An RJ45 jack needs four springs whose tails stand in the rear of two rows. Each presses a plug blade with 0.98 N or more and carries 1.5 A. Make it for 960,000 a year.

Take y from the jack's front and z from the board's top, in mm.
- Tail: 0.9 hole at y 4.7, board 1.6 thick.
- Root: held by a plastic carrier, z 0 to 1, reaching back to y 5.75; slot 1.54 × 0.44.
- Plug blade: presses down at y 11.0, resting anywhere from z 4.6 to 5.0, at 13 to 24° to the spring.
- Free end: in a comb slot 0.62 wide, y 11.8 to 13.2, roof at z 6.37.
- Neighbours, 1.02 to either side: undersides at z 2.75 back to y 6.4, then climbing at 28°; 0.5 wide from y 8.2 on.
- Plug grooves: 0.5 of width above z 4.

The board's top must not be touched.

The straight way from carrier to blade is only about 7.5 mm, which makes a stiff spring with little travel. So the strip first turns over at z 2.1, under the neighbours, dips behind the carrier and climbs again. That gives about 10 mm of working length. The dip's underside stays 0.6 above the board.

It is 0.4 phosphor bronze, gold plated, from a progressive die with slides to close the two tight bends. Bends have 0.8 inside radius.

Below the neighbours there is room for width: 1.7 at the root, tapering from y 6.2 to 0.5 at y 9.5. The last stretch slopes at 25° to its tip in the comb, and flattens into the required band when pressed.

I estimate 2.7 N from the lowest blade. Where it climbs out of the dip, at y 8.4, it is 0.9 wide and the lever is about 3.4: 2.7 × 3.4 / (0.9 × 0.4² / 6) = 380 MPa. The root is loaded harder: at the carrier's top it is 1.7 wide and the lever is about 7.0, so 2.7 × 7.0 / (1.7 × 0.4² / 6) = 420 MPa. Both are before the bend's own concentration. The highest blade gets about 1.1 N, to be gauged.

CAD program (CadQuery, mm):

```python
"""Short contact."""

from math import radians, tan
import cadquery as cq

JACK_H = 15
JACK_L = 15.7
CARRIER_H = 1
LEG_L = 2
WIRE_W = 0.5
WIRE_T = 0.4
WIRE_R = 0.8
WIRE_SLOPE = 25
WIRE_TIP, WIRE_BARB, WIRE_BARB_Z = 12.9, 0.08, 0.3  # y of the tip, in the comb; a barb on each edge bites into the carrier
CONTACT = [(4.7, 4), (8.1, -0.3), (9.75, 4.6)]  # corners (y, z) from the tail on
ROOT_Y = CONTACT[0][0]
ROOT_W = 1.7
TAPER_Y = (6.2, 9.5)  # it ends below the plug's grooves
TIP_Z = CONTACT[-1][1] + (WIRE_TIP - CONTACT[-1][0]) * tan(radians(WIRE_SLOPE))


def bent(points, radius, t):
    """Section of a strip of thickness t along a middle line, with this inner radius."""
    points = [cq.Vector(*p) for p in points]
    runs = [(b - a).normalized() for a, b in zip(points, points[1:])]
    normals = [cq.Vector(-d.y, d.x) * (t / 2) for d in runs]

    # Ends of the straight runs, each with its offset to the strip's side
    stops = [(points[0], normals[0])]
    for i, corner in enumerate(points[1:-1]):
        setback = (radius + t / 2) * tan(runs[i].getAngle(runs[i + 1]) / 2)
        stops.append((corner - runs[i] * setback, normals[i]))
        stops.append((corner + runs[i + 1] * setback, normals[i + 1]))
    stops.append((points[-1], normals[-1]))

    there = [(p + n).toTuple()[:2] for p, n in stops]
    back = [(p - n).toTuple()[:2] for p, n in reversed(stops)]
    section = cq.Workplane("YZ").moveTo(*there[0])
    for side in (there, back):
        if side is back:
            section = section.lineTo(*back[0])
        section = section.lineTo(*side[1])
        for arc_end, line_end in zip(side[2::2], side[3::2]):
            section = section.tangentArcPoint(arc_end, relative=False).lineTo(*line_end)
    return section.close()


def mirrored(corners):
    """Corners reflected in x = 0, in the opposite order."""
    return [(-x, y) for x, y in corners[::-1]]


# Middle line (y, z): up the tail, back under the jack's floor, and up into the plug's way
contact_line = [(ROOT_Y, -LEG_L), *CONTACT, (WIRE_TIP, TIP_Z)]

# Half width and height, from the tail's point to the carrier's top: tail, lead-in, barb
half = ROOT_W / 2
root_edge = [
    (WIRE_W / 2, -LEG_L),
    (WIRE_W / 2, 0),
    (half, WIRE_BARB_Z),
    (half - WIRE_BARB, WIRE_BARB_Z),
    (half, CARRIER_H),
]

wide, narrow = TAPER_Y
plan = [(half, 0), (half, wide), (WIRE_W / 2, narrow), (WIRE_W / 2, JACK_L)]

blank = cq.Workplane("XY").polyline(plan + mirrored(plan)).close().extrude(JACK_H, both=True)
root = (
    cq.Workplane("XZ", origin=(0, ROOT_Y, 0))
    .polyline(root_edge + mirrored(root_edge))
    .close()
    .extrude(2 * WIRE_T, both=True)
)
waste = (
    cq.Workplane("XZ", origin=(0, ROOT_Y, 0))
    .center(0, (CARRIER_H - LEG_L) / 2)
    .rect(2 * ROOT_W, CARRIER_H + LEG_L)
    .extrude(WIRE_T, both=True)
    .cut(root)
)

result = bent(contact_line, WIRE_R, WIRE_T).extrude(ROOT_W, both=True).intersect(blank).cut(waste)
```
